Keep dust from creeping in under a connector on a motor housing. The connector's flat plastic flange, 36 mm square, is screwed down onto the housing's top face, which is the datum.

Round the connector's axis the housing has a recess 32 mm across and 0.8 mm deep, with a 24.6 mm hole through its floor. The connector's shell, 23.8 mm across, hangs down through that hole. The recess is split across by a seam between two housing halves, so expect a small step there. The seam lies 6.6 mm off the axis. In the half that holds the axis, recess and hole run on to the seam at full width with straight sides, so the hole has two corners there, 14 mm from the axis. The four screws lie outside the recess. The flange must come to rest on the metal, not on the seal.

The housing gets warm and may see a trace of oil; water is not a concern. One per motor, 800 a year.

A flat ring cut from rubber sheet is enough against dust, and a simple steel-rule die makes it. NBR tolerates the oil and gives way over the step at the seam.

Thickness is the real choice. At 1 mm in a 0.8 mm recess the ring is squeezed by 20% when the flange lands on the metal, so the screws cannot crush it further.

The 24 mm inside slips over the shell with 0.1 mm all round, so the shell centres it. The outside is 29.6 mm. Rubber keeps its volume: a band 2.8 mm wide grows to about 3.5 mm under that squeeze, and the 1.2 mm left to the recess wall takes the spread. The seat is narrowest at the hole's two corners on the seam: the ring reaches 14.8 mm from the axis and the corners 14 mm, so 0.8 mm of rubber still lies on metal there, enough against dust.

CAD program (CadQuery, mm):

```python
"""Gasket, drawn free. z = 0 is its underside, on the recess floor 0.8 below the housing's top face. It keeps dust out; the motor has no IP class."""

import cadquery as cq

GASKET_OD = 29.6
GASKET_ID = 24
GASKET_T = 1

result = (
    cq.Workplane("XY")
    .circle(GASKET_OD / 2)
    .circle(GASKET_ID / 2)
    .extrude(GASKET_T)
)
```
